The coils of our 24 V motor must not rub through on the edges of the stator's sheets. Design the insulation for one slot; there are twelve in a motor, so 21,600 a year.

The stack is 28.7 mm long, with an insulator closing each end. Slots repeat every 30° between parallel-sided teeth 2.8 mm wide. Measured along a tooth from the axis, a slot runs from 12 mm, under the pole shoes, to 17.3 mm, where its back is square to each tooth and meets in a shallow vee of 1 mm radius. The other corners have 0.3 mm radius. The shoes' undersides are 0.83 mm long. The mouth, 2 mm wide, must stay open for the winding needle.

Between the coated iron and the enamelled wire there is at least 0.105 mm. The wire is pulled tight against the piece while winding, and everything is varnished afterwards. Expect winding temperatures of class B.

Voltage is no problem at 24 V; chafing and lost copper space are. A polyester film (PET) of class B, 0.1 mm thick, fits the gap and resists the sheet edges.

It is one strip, laser-cut and folded hot over a form to follow both flanks and the vee at the back. At each side of the mouth a lip of 0.6 mm turns in under the pole shoe. The lips keep the film from being drawn out with the needle and cover most of the shoe's underside, yet stop short of the mouth.

The length is 28.5 mm, which leaves 0.1 mm to each end insulator: enough to be sure that those seat on the iron, not on the film. No adhesive is needed before winding, since slot and insulators shut the liner in.

The model, in CadQuery:

```python
"""Slot liner. Film that lines one slot over the stack's length, and is open at the mouth."""

import math
import cadquery as cq

SHEET, STATOR_SHEETS = 0.35, 82
STACK = SHEET * STATOR_SHEETS
SLOTS = 12
SLOT_ANGLE = 360 / SLOTS
TOOTH_W, SHOE_U, YOKE_U = 2.8, 12, 17.3  # u runs outward along a tooth
MOUTH_W, MOUTH_U, SLOT_R, APEX_R = 2, 11.6, 0.3, 1
COAT = 0.02  # electrocoat on the stack
LINER_T, LINER_LIP, LINER_PLAY = 0.1, 0.6, 0.1  # the lips lie under the pole shoes; end play to each insulator
LINER_L = STACK - 2 * LINER_PLAY


def turned(point, angle):
    """A point turned about the shaft's axis."""
    c, s = math.cos(math.radians(angle)), math.sin(math.radians(angle))
    return (point[0] * c - point[1] * s, point[0] * s + point[1] * c, *point[2:])


def liner_corners():
    """The middle of a slot liner's film, from one lip round to the other."""
    depth, half = COAT + LINER_T / 2, SLOT_ANGLE / 2
    flank, mouth = -TOOTH_W / 2 - depth, turned((MOUTH_U, MOUTH_W / 2), -half)
    slope = math.atan2(-mouth[1] - TOOTH_W / 2, SHOE_U - mouth[0])
    shoe = SHOE_U + depth * math.tan(slope / 2)
    lip = (shoe - LINER_LIP * math.cos(slope), flank - LINER_LIP * math.sin(slope))
    side = [turned(corner, half) for corner in (lip, (shoe, flank, SLOT_R - depth), (YOKE_U - depth, flank, SLOT_R - depth))]
    apex = ((YOKE_U - depth) / math.cos(math.radians(half)), 0, APEX_R - depth)
    return [(x, -y, *r) for x, y, *r in side] + [apex] + side[::-1]


def film_side(corners, offset):
    """One side of the film: its first end, three points for each rounded corner, its last end."""
    points = [cq.Vector(*corner[:2]) for corner in corners]
    runs = [(b - a).normalized() for a, b in zip(points, points[1:])]
    normals = [run.cross(cq.Vector(0, 0, 1)) for run in runs]  # out of the slot
    side = [points[0] + normals[0] * offset]
    for i in range(1, len(points) - 1):
        radius, before, after = corners[i][2], normals[i - 1], normals[i]
        trim = radius * math.tan(runs[i - 1].getAngle(runs[i]) / 2)
        centre = points[i] - runs[i - 1] * trim - before * radius
        side += [centre + n * (radius + offset) for n in (before, (before + after).normalized(), after)]
    side.append(points[-1] + normals[-1] * offset)
    return [point.toTuple()[:2] for point in side]


corners = liner_corners()
outer, inner = film_side(corners, LINER_T / 2), film_side(corners, -LINER_T / 2)

profile = cq.Workplane("XY").moveTo(*inner[0])
for side in (outer, inner[::-1]):
    profile = profile.lineTo(*side[0])
    for start, middle, end in zip(side[1:-1:3], side[2:-1:3], side[3:-1:3]):
        profile = profile.lineTo(*start).threePointArc(middle, end)
    profile = profile.lineTo(*side[-1])

result = profile.close().extrude(LINER_L)
```
